Input shaft for a twin-disc cycloidal reducer: 3,000 rpm, 0.9 N m, 2.7 for a moment. All heights start at its rear end.

The motor's 8 h6 shaft, with a 3 x 3 key, enters there; its own bearings hold ours endwise, within 0.2. A seal for a 14 mm shaft sits at 6 to 9. A thrust washer's face is at 10.18 and a slowly turning ring's at 12.6. Everything beyond is threaded on from the front, except the rollers, which are put into their cages from the side:

- end rows: 2 mm rollers in 13.5 mm bores, 12.95 to 16.45 and 33.01 to 36.51
- disc rows: 2.5 mm rollers in 13 mm bores, 17.37 to 24.37 and 25.19 to 32.19; the discs orbit at 0.6, opposite each other
- spacers, 9.7 mm bore, between the rows
- a seal for a 7 mm shaft, 37.7 to 39.7

Each row has 0.002 play, met by picking its rollers, from classes 0.001 apart, for the measured shaft and bore. The front end is open to view and must stay under 42. We build 1,000 a year.

All the rollers run straight on the shaft, so it is 16MnCr5, turned on its axis and then off centre for each throw, carburised and ground.

The rows set the diameters. Journals are 13.5 - 4 - 0.002 = 9.498 mm, eccentrics 13 - 5 - 0.002 = 7.998. An eccentric reaches 3.999 + 0.6 = 4.6 mm from the axis, inside the journal's 4.75, so the spacers pass over it.

An 8 mm motor shaft can't go inside such eccentrics. It gets a 14 mm hub at the rear, with a bore 8.5 deep. The keyway is broached into this blind bore, so a relief of 11.4 mm, 1.3 wide, lets the tool run out. Two M3 set screws on the side away from the key take up its play.

A 16.4 mm collar, from 10.28 to 12.5, leaves 0.1 at each face, the allowed 0.2 in all. The 3 mm bore through the shaft widens to 5 at the front for a rubber cap.

The part in FreeCAD (millimetres):

```python
"""Eccentric shaft."""

import math
import FreeCAD as App
import Part
from FreeCAD import Vector

BREAK, LEAD_IN = 0.2, 0.3
END_PLAY, ROOM = 0.1, 0.3  # beside a piece that runs between faces; between pieces that pass each other
SHAFT_FLOAT = 0.2  # the motor's own bearings hold the shaft endwise, within this
ROW_PLAY = 0.002
RACE_T = 2
BOSS_H = 3.2
SPIGOT_H = 2.4
OUTPUT_PROUD = 0.3
CENTRE_DEPTH = 2.2
THROW = 0.6
PIN_L = 15.8
DISC_T, DISC_GAP = 7.4, 0.42
SUPPORT_T = 4
POST_THREAD = 2.5
DISC_BORE = 13
NEEDLE_D = 2.5
NEEDLE_L = 7
JOURNAL_BORE = 13.5
JOURNAL_ROLLER_D = 2
ECCENTRIC_D, JOURNAL_D = DISC_BORE - 2 * NEEDLE_D - ROW_PLAY, JOURNAL_BORE - 2 * JOURNAL_ROLLER_D - ROW_PLAY
CAGE_RIM = 0.35
HUB_D, STUB, COLLAR_D, TIP_TAPER = 14, 6, 16.4, 0.8
STRIP_T = 0.38
MOTOR_D, MOTOR_DEPTH, KEY_W, KEY_TO = 8, 8.5, 3, 5.4  # the 8 h6 shaft of a 40 mm servo, with its 3 x 3 key
SET_SCREW_D = 3
SET_SCREW_ANGLES = (135, 225)
CHIP_ROOM_D, CHIP_ROOM_W = 11.4, 1.3
SHAFT_BORE = 3
CAP_BORE = 5
CAP_H = 2.5
CAP_DEPTH = 0.5
INPUT_SEAL, CENTRE_SEAL = (HUB_D, 20, 3), (7, 11, 2)  # bore, outside, width
SEAL_STOP_T = 0.8
Z_BASE = STUB
Z_THRUST = Z_BASE + INPUT_SEAL[2] + SEAL_STOP_T
Z_SUPPORT = Z_THRUST + ROOM + POST_THREAD
Z_FLOOR = Z_SUPPORT + SUPPORT_T  # the discs lie between floor and ceiling, with a spacer in each gap
Z_DISCS = [Z_FLOOR + DISC_GAP + k * (DISC_T + DISC_GAP) for k in range(2)]
Z_CEILING = Z_DISCS[1] + DISC_T + DISC_GAP
Z_LOWER_RACE = Z_FLOOR + PIN_L + END_PLAY + SPIGOT_H
Z_UPPER_RACE = Z_LOWER_RACE + RACE_T
Z_SHOULDER = Z_UPPER_RACE + RACE_T
Z_BOSS = Z_SHOULDER + BOSS_H
Z_FACE = Z_BOSS + OUTPUT_PROUD
SHAFT_L = Z_FACE - CENTRE_DEPTH


def chamfered(corners):
    """The points (radius, z) of a turned outline, from its corners (diameter, z) or (diameter, z, chamfer)."""
    plain, points = [(c[0] / 2, c[1]) for c in corners], []
    for k, (r, z) in enumerate(plain):
        if len(corners[k]) == 2:
            points.append((r, z))
            continue
        for other in (plain[k - 1], plain[(k + 1) % len(plain)]):
            share = corners[k][2] / math.dist((r, z), other)
            points.append((r + (other[0] - r) * share, z + (other[1] - z) * share))
    return points


def half_section(corners):
    points = [Vector(r, 0, z) for r, z in chamfered(corners)]
    return Part.Face(Part.makePolygon(points + points[:1]))


COLLAR_FROM, COLLAR_TO = Z_THRUST + STRIP_T + SHAFT_FLOAT / 2, Z_SUPPORT - SHAFT_FLOAT / 2
JOURNAL_TO = Z_CEILING + SUPPORT_T + SHAFT_FLOAT
ECCENTRIC_Z = [z + (CAGE_RIM + NEEDLE_L / 2) - DISC_T / 2 for z in Z_DISCS]
SHAFT_SECTION = [
    (MOTOR_D, 0, LEAD_IN), (HUB_D, 0, LEAD_IN), (HUB_D, COLLAR_FROM), (COLLAR_D, COLLAR_FROM, BREAK), (COLLAR_D, COLLAR_TO, BREAK), (JOURNAL_D, COLLAR_TO),
    (JOURNAL_D, JOURNAL_TO, BREAK), (CENTRE_SEAL[0], JOURNAL_TO), (CENTRE_SEAL[0], SHAFT_L - TIP_TAPER), (CENTRE_SEAL[0] - 2 * LEAD_IN, SHAFT_L),
    (CAP_BORE, SHAFT_L, 0.1), (CAP_BORE, SHAFT_L - CAP_DEPTH - CAP_H), (SHAFT_BORE, SHAFT_L - CAP_DEPTH - CAP_H), (SHAFT_BORE, MOTOR_DEPTH + CHIP_ROOM_W),
    (CHIP_ROOM_D, MOTOR_DEPTH + CHIP_ROOM_W), (CHIP_ROOM_D, MOTOR_DEPTH), (MOTOR_D, MOTOR_DEPTH)]

shaft = half_section(SHAFT_SECTION).revolve(Vector(0, 0, 0), Vector(0, 0, 1), 360)
for z, side in zip(ECCENTRIC_Z, (1, -1)):
    ring = Part.makeCylinder(COLLAR_D / 2, DISC_T, Vector(0, 0, z))
    eccentric = Part.makeCylinder(ECCENTRIC_D / 2, DISC_T, Vector(side * THROW, 0, z))
    shaft = shaft.cut(ring.cut(eccentric))
shaft = shaft.cut(Part.makeBox(KEY_TO, KEY_W, MOTOR_DEPTH, Vector(0, -KEY_W / 2, 0)))
for angle in SET_SCREW_ANGLES:
    outward = Vector(math.cos(math.radians(angle)), math.sin(math.radians(angle)), 0)
    shaft = shaft.cut(Part.makeCylinder(SET_SCREW_D / 2, HUB_D / 2, Vector(0, 0, STUB / 2), outward))

result = shaft
Part.show(result)
```
